Under the power board of a racing quadcopter, soldered joints stand 1 mm proud, at battery voltage. The frame plate below collects wet grass and metallic dust from the motors. Something must keep the two apart.

- The board is 36 x 50 mm, centred on the frame.
- Four M3 screws on a 30.5 mm square rise through the frame. On each, a nut 1.5 mm high sits between this part and the board.
- The screws' length allows no more than 1 mm for this part.
- The frame has a 22 mm round window at the centre, through which air cools the board. It must stay open.
- Free area on the frame: 46 mm wide and 60 mm long, centred.
- 16.8 V with a full battery.

One per aircraft, 2,000 a year.

A thin flat film is enough at 16.8 V, provided that it can't be pierced or shift. I die cut it from 0.5 mm PET, which absorbs little water and is stiff enough to lie flat.

The four nuts clamp it to the frame through 3.2 mm holes, so it needs no adhesive. Above it the nuts leave 1.5 mm, and joints 1 mm long stay 0.5 mm clear of the film.

At 40 x 54 mm it reaches 2 mm past the board on every side, so dirt has to creep round an edge to reach a joint. It still fits the free area with 3 mm to spare. The corners are rounded to 2.5 mm so that they don't lift. A 22 mm hole matches the frame's window and leaves the cooling air its full opening.

The part in CadQuery (millimetres):

```python
"""Board insulator."""

import cadquery as cq

SIDES = (1, -1)
M3_HOLE = 3.2
STACK_PITCH = 30.5  # the standard pattern of flight controllers
BASE_WINDOW_D = 22
PCB_CORNER = 2.5
INSULATOR_W, INSULATOR_L, INSULATOR_T = 40, 54, 0.5


def four(at):
    return [(side * at[0], end * at[1]) for end in (-1, 1) for side in SIDES]


STACK = four((STACK_PITCH / 2, STACK_PITCH / 2))

result = (
    cq.Workplane("XY")
    .rect(INSULATOR_W, INSULATOR_L)
    .extrude(INSULATOR_T)
    .edges("|Z")
    .fillet(PCB_CORNER)
    .faces(">Z")
    .workplane(origin=(0, 0, INSULATOR_T))
    .hole(BASE_WINDOW_D)
    .pushPoints(STACK)
    .hole(M3_HOLE)
)
```
